A hoist drum turns on two ball bearings on a fixed axle, and the axle is clamped between two steel cheeks by a screw in each end. At one end the drum could drift along the axle until its screw heads scrape the cheek. This part stops it.

- Axle: 14.98 mm across.
- The bearing's outer face is 5 mm from the cheek when the drum sits against its shoulder at the far end.
- The bearing's inner ring is 20.4 mm across; the outer ring turns.
- The screw heads pass 1.7 mm from the cheek.
- Clamping force must go through the axle, never through the bearings.
- Only light side forces from the belt; no turning against its neighbours.
- 60 a year.

The part is a plain ring on the axle, and its length is what matters. Filling the 5 mm gap exactly would be wrong: any excess would put the cheek's clamping force through both bearings. I make it 4.7 mm long. The drum can then drift 0.3 mm at most, and its screw heads keep 1.4 mm from the cheek.

The outside is 20 mm, just inside the inner ring's 20.4 mm, so it has a full face to bear on and never touches the turning ring. The bore is 15.1 mm and slides over the axle by hand. Free-cutting steel suits a small ring turned and parted off from bar in one setting. The edges are broken by 0.3 mm so that no burr holds it off the bearing.

CAD program (OpenSCAD, mm):

```openscad
// Short spacer.

$fn = 96;

END_PLAY = 0.3;
CHEEK_Y = 43;
DRUM_TO = 38;

length = CHEEK_Y - DRUM_TO - END_PLAY;
outside = 20;
bore = 15.1;
edge = 0.3;

// A ring along z, with all four of its edges broken.
module spacer(outside, bore, length, edge) {
    rotate_extrude()
        polygon([
            [outside / 2 - edge, 0],
            [outside / 2, edge],
            [outside / 2, length - edge],
            [outside / 2 - edge, length],
            [bore / 2 + edge, length],
            [bore / 2, length - edge],
            [bore / 2, edge],
            [bore / 2 + edge, 0]
        ]);
}

spacer(outside, bore, length, edge);
```
